- Hangs the coil blade of an ironless linear motor under a carriage table, and takes thrust and heat into the table.
- Datum: carriage centre (x), guide's centre plane (y), the table's seat (z 0, up).
- Blade: 148 × 39 × 5 mm, y −22 to 17, midplane at z −16. It is cast in epoxy, with 0.3 mm laminate skins; its coils end at y 14.
- Pairs of 0.8 mm terminals, 3 mm apart, run from the blade at x ±12, ±36 and ±60 to a circuit board at y 31. A thermistor's leads do so at x −48. Bus: 48 V.
- Board: three 2.7 mm holes at x −70, −12 and 60, z −5.5. One of its screws earths the part.
- Table: five 4.5 mm holes at x 0, ±24 and ±48, y 24. Their M4 screws reach 7 mm below the seat.
- The magnet track ends at y 8; the guide's floor is at z −30.
- Loads: 67.5 N peak thrust along x; 6 × 0.5 Ω × (1.5 A)² = 6.8 W.
- The air films tolerate no magnetic pull. Clean room. 200 a year.

The bar runs 1 mm from strong magnets, so it must not be magnetic: a steel one would be drawn to the track and load the air films. Aluminium 6061-T6 also conducts the coils' heat.

- **Groove 5.2 mm wide and 8 mm deep.** It takes in the last 5 mm of the coils, so heat crosses only 0.3 mm of laminate and 0.1 mm of resin. The 0.1 mm each side also lets the casting mould, not the groove, set the blade's height.
- **Seven 8 mm cross holes** lead terminals and thermistor wires to the board. Each terminal stays 2.1 mm from the earthed metal. Resin rises into the holes and keys the blade to the bar.
- **150 × 22 × 25 mm.** The bar spans from the track's edge to the board, and leaves 6.4 mm of metal under the groove and 5 mm of air above the floor.
- **Five M4 threads in the top** spread the clamping along the seat.
- **Milled from bar and anodised.** The top and the threads stay bare, for heat and earth.

The model, in OpenSCAD:

```openscad
// Coil bar. Here y 0 is its face toward the magnets, at y 9 from the guide's centre plane; x and z are as in the brief.

$fn = 96;
eps = 0.01;

// ISO threads: [diameter, pitch]
M2_5 = [2.5, 0.45];
M4 = [4, 0.7];

GUIDE_H = 47;
FLOOR_T = 21;
FILM = 0.011;
TABLE_Z = GUIDE_H + FILM;
RELIEF = 4;
CEILING = TABLE_Z + RELIEF;
YOKE_T = 6;
SPINE_H = 16;
POLE_PITCH = 18;
MOTOR_Z = FLOOR_T + YOKE_T + SPINE_H / 2;
COILS = 6;
COIL_PITCH = POLE_PITCH * 4 / 3;  // three coils span four poles
COIL_T = 4.4;
SKIN = 0.3;  // glass laminate over each face of the coils
BLADE_W = 39;
BLADE_T = COIL_T + 2 * SKIN;
BLADE_Y = -2.5;
BAR_L = 150;
BAR_H = 25;
BAR_Y = 9;
BAR_W = 22;
GROOVE_W = BLADE_T + 0.2;
PIN_WAY = 8;
GROOVE_DEPTH = BLADE_Y + BLADE_W / 2 - BAR_Y;
BAR_SCREW_Y = 24;
BAR_SCREWS = 5;
BOARD_SCREW_X = [-70, -12, 60];
BOARD_SCREW_Y = -10.5;

function row(count, pitch) = [for (i = [0 : count - 1]) (i - (count - 1) / 2) * pitch];

COIL_X = row(COILS, COIL_PITCH);
BEAD_X = COIL_X[0] + COIL_PITCH / 2;
WAY_X = concat([BEAD_X], COIL_X);
OPEN = 10;  // an open pocket runs out so far past the edge

// A hole down from the origin
module hole(d, depth) {
    translate([0, 0, -depth])
        cylinder(d = d, h = depth + eps);
}

// A tapped hole: the core runs three pitches past the thread
module tapped(thread, length) {
    hole(thread[0] - thread[1], length + 3 * thread[1]);
    hole(thread[0], length);
}

// Places holes in the far face
module far_face(x, z) {
    translate([x, BAR_W, z])
        rotate([-90, 0, 0])
            children();
}

module blade_groove() {
    translate([-BAR_L / 2 - OPEN, -eps, MOTOR_Z - CEILING - GROOVE_W / 2])
        cube([BAR_L + 2 * OPEN, GROOVE_DEPTH + eps, GROOVE_W]);
}

difference() {
    translate([-BAR_L / 2, 0, -BAR_H])
        cube([BAR_L, BAR_W, BAR_H]);

    blade_groove();

    // table
    for (x = row(BAR_SCREWS, COIL_PITCH))
        translate([x, BAR_SCREW_Y - BAR_Y, 0])
            tapped(M4, 8.5);

    // pin ways
    for (x = WAY_X)
        far_face(x, MOTOR_Z - CEILING)
            hole(PIN_WAY, BAR_W - GROOVE_DEPTH + 0.2);

    // board
    for (x = BOARD_SCREW_X)
        far_face(x, MOTOR_Z - CEILING - BOARD_SCREW_Y)
            tapped(M2_5, 5.5);
}
```
